This is the upstream half of a two-stage fan's housing; it carries one motor. Datum: the joint with the other half, z = 0, air's axis; mm.

- Length 29.5, outside 40 square, in a 40.8 bay. M3 screws run through at ±16, ±16.
- Rotor: 36.8 across, blade tips from z 7.1 to 26.2, hub 23.2 across from z 6.5; 17,000 rpm.
- Motor, 29 g: 8 tube, circlip groove at z 0.9 to 1.8, driver board resting at z 6.
- Other half: slots 1.5 x 5.65, 4 deep, at three corners (not upper right), 18.65 from the axis, spanning 8.5 to 14.15 from its middle.
- At z 29.5 a bracket brings 1.4 pegs, 1.5 long, at x ±18, y -12.6, and a notch 1.15 deep at the left edge, y 7.7 to 13.8.
- Eight 0.8 leads run from the joint to the bracket past the upper right screw.

Air to 60 °C, UL 94 V-0. 100,000 a year.

The motor shakes its seat at 17,000 / 60 = 283 Hz, so stiffness comes first. PBT-GF30 V0, injection moulded along the axis with two side slides, gives it at low mass. The motor's base has a floor of 2.6 mm; I estimate that it rocks at 360 Hz, to be tested.

Three webs carry the base. One is 4.2 mm wide and hollow, and leads the wires out. They continue in a corner channel 3.5 mm deep and 2.6 high, whose mouth narrows to 1.1 at the flanges. The 0.8 mm leads go in one by one, and a lip of 1.5 holds those behind it; one that lies at the mouth can still slip out, so each must be seen to lie inside before the fan enters its bay. The channel leaves 2 mm of wall to the screw hole.

The bore starts at 37.4 mm and widens by the draft of 0.6 degrees, which keeps the blade gap between about 0.4 and 0.6 mm. It flares at the mouth.

Three lugs, 1.2 mm thick, enter the other half's slots with 0.15 mm of play. With the fourth corner empty, the halves meet one way only. At the mouth, 1.55 mm holes take the pegs and a 1 mm tab fills the notch.

CAD program (CadQuery, mm):

```python
"""Inlet frame."""

from math import radians, tan
import cadquery as cq

DRAFT = 0.6  # degrees, on moulded walls
SLOPE = tan(radians(DRAFT))
FAN, FAN_R, HOLES, SCREW_HOLE = 40, 3, 32, 3.4  # standard fan 40, holes 32 apart
INLET_LEN = 29.5
MOUTH_FLANGE = 4.6
JOINT_FLANGE = 4
BARREL_R, BORE_R = 21, 18.7
BELL, BELL_R, BELL_SQUARE = 2, 20.3, 38.1  # flare in the corners of each mouth
BASE_RIM, BASE_RECESS, BOSS_D, BOSS_H = 1.6, 1.8, 12, 6  # motor base, with a floor of 2.6: the motor is estimated to rock on it at 360 Hz, to be tested
WEBS, WEB_H, WEB_T = 3, 4.4, 1.4  # fixed vanes that carry the base
LEAD_ANGLE, LEAD_GROOVE, LEAD_WEB = 33, 2.2, 4.2  # the hollow web that carries the leads
LEAD_HOLE, LEAD_R = (2.2, 3), 8.2  # their way through the floor
LAND = HOLES / 2 - SCREW_HOLE / 2 - 2  # the lead channel leaves a wall of 2 to the upper right screw's hole
CHANNEL_Y, CHANNEL_Z, CHANNEL_LIP = 16.5, (9.7, LAND), (0.9, 1.5)  # the leads' way along the upper right corner
CHANNEL_CHAMFER = (0.9, 1.4)  # follows the bore
COVERS, COVER_Z = [(8.5, 18.5), (22, 25.5)], 17.8  # roofs over that corner
LUG_T = 1.2
LUG_Z = (9.4, 14)
LUG_SLIT = 0.9
LUGS = [(-1, 1), (-1, -1), (1, -1)]  # at three corners, so that the frames meet one way only
KEY_Z, KEY_LEN = (8, 13.5), 1  # tab on the inlet's mouth, in a notch of the bracket
PEGS = [(-18, -12.6), (18, -12.6)]
PEG_LEN = 1.5
PEG_HOLE = 1.55
TUBE_D = 8
BOND = 0.05
HUB_D = 23.2
CORNERS = [(y * HOLES / 2, z * HOLES / 2) for y in (-1, 1) for z in (-1, 1)]
ON_FLOOR = (True, True, False)


def flange(start, end):
    """A stretch of a frame along z, drafted toward both sides."""
    half = FAN / 2
    a, b = start - half * SLOPE, end + half * SLOPE
    return (
        cq.Workplane("XZ")
        .polyline([(-half, start), (0, a), (half, start), (half, end), (0, b), (-half, end)])
        .close()
        .extrude(FAN, both=True)
    )


def lead_angle(side):
    return 90 - side * (90 - LEAD_ANGLE)


def lead_way(side):
    """The joint face's side of the base: its recess, the hole in its floor and the hollow web's groove."""
    recess = HUB_D / 2 - BASE_RIM
    groove = cq.Workplane().box(BARREL_R + 1 - LEAD_R, LEAD_GROOVE, LEAD_GROOVE, centered=(False, True, False))
    hole = cq.Workplane().box(*LEAD_HOLE, WEB_H, centered=ON_FLOOR).edges("|Z").fillet(0.5)
    return (
        groove.union(hole)
        .translate((LEAD_R, 0, 0))
        .rotate((0, 0, 0), (0, 0, 1), lead_angle(side))
        .union(cq.Workplane(obj=cq.Solid.makeCone(recess, recess - 0.1, BASE_RECESS)))
    )


def frame(length, side, covers=()):
    """A frame along z, from the joint face to its mouth. The leads leave toward side * x."""
    half, crown, rim = FAN / 2, FAN / 2 * (1 - SLOPE), HUB_D / 2
    body = (
        cq.Workplane()
        .circle(BARREL_R)
        .extrude(length)
        .union(flange(-1, JOINT_FLANGE))
        .union(flange(length - MOUTH_FLANGE, length + 1))
    )
    for start, end in covers:
        body = body.union(
            cq.Workplane("YZ")
            .center(COVER_Z, start)
            .rect(FAN_R, end - start, centered=False)
            .extrude(half, taper=DRAFT)
        )

    # top and bottom are crowned by the draft
    envelope = (
        cq.Workplane()
        .polyline([(0, half), (-half, crown), (-half, -crown), (0, -half), (half, -crown), (half, crown)])
        .close()
        .extrude(length)
        .edges("|Z and (<X or >X)")
        .fillet(FAN_R)
    )
    bore = cq.Workplane(obj=cq.Solid.makeCone(BORE_R, BORE_R + length * SLOPE, length))
    bell = (
        cq.Workplane(obj=cq.Solid.makeCone(BORE_R, BELL_R, BELL))
        .intersect(cq.Workplane().box(BELL_SQUARE, BELL_SQUARE, BELL, centered=ON_FLOOR))
        .translate((0, 0, length - BELL))
    )
    body = body.intersect(envelope).cut(bore).cut(bell)

    for count, width in (WEBS, WEB_T), (1, LEAD_WEB):
        body = body.union(
            cq.Workplane()
            .polarArray((rim + BORE_R) / 2, lead_angle(side), 360, count)
            .rect(BORE_R - rim + 1, width)
            .extrude(WEB_H, taper=DRAFT)
        )

    # motor base: rim, floor and boss
    seat, boss = TUBE_D / 2 + BOND / 2, BOSS_D / 2
    base = (
        cq.Workplane("XZ")
        .polyline([(seat, 0), (rim, 0), (rim - 0.1, WEB_H), (boss + 0.1, WEB_H), (boss, BOSS_H), (seat + 0.3, BOSS_H), (seat, BOSS_H - 0.5)])
        .close()
        .revolve(360, (0, 0, 0), (0, 1, 0))
        .edges(cq.selectors.RadiusNthSelector(3))  # foot of the boss
        .fillet(0.5)
    )
    screw_holes = cq.Workplane().pushPoints(CORNERS).circle(SCREW_HOLE / 2).extrude(length)
    peg_holes = (
        cq.Workplane(origin=(0, 0, length - PEG_LEN - 0.5))
        .pushPoints(PEGS)
        .circle(PEG_HOLE / 2)
        .extrude(PEG_LEN + 0.5)
    )
    return body.union(base).cut(lead_way(side)).cut(screw_holes).cut(peg_holes)


def lug_places(side, low, high):
    return [(side * x * (FAN - LUG_T) / 2, y * (low + high) / 2) for x, y in LUGS]


part = frame(INLET_LEN, 1, COVERS)

# lugs that set the two frames in line
low, high = LUG_Z
part = part.union(
    cq.Workplane()
    .pushPoints(lug_places(1, low, high))
    .rect(LUG_T, high - low)
    .extrude(-JOINT_FLANGE, taper=DRAFT)
)
part = part.cut(
    cq.Workplane()
    .pushPoints(lug_places(1, low - LUG_SLIT, low))
    .box(LUG_T, LUG_SLIT, JOINT_FLANGE + 1, centered=ON_FLOOR)
)

low, high = KEY_Z
part = part.union(
    cq.Workplane(origin=(-FAN / 2, low, INLET_LEN)).box(LUG_T, high - low, KEY_LEN, centered=False)
)

# lead channel, with a lip at each flange that closes all but the lowest 1.1 of its mouth
low, high = CHANNEL_Z
lip, mouth = FAN / 2 - CHANNEL_LIP[0], high - CHANNEL_LIP[1]
part = part.cut(
    cq.Workplane()
    .polyline([(CHANNEL_Y, low + CHANNEL_CHAMFER[1]), (CHANNEL_Y + CHANNEL_CHAMFER[0], low), (FAN / 2, low), (FAN / 2, mouth),
               (lip, mouth), (lip, high), (CHANNEL_Y, high)])
    .close()
    .extrude(INLET_LEN)
)

result = part
```
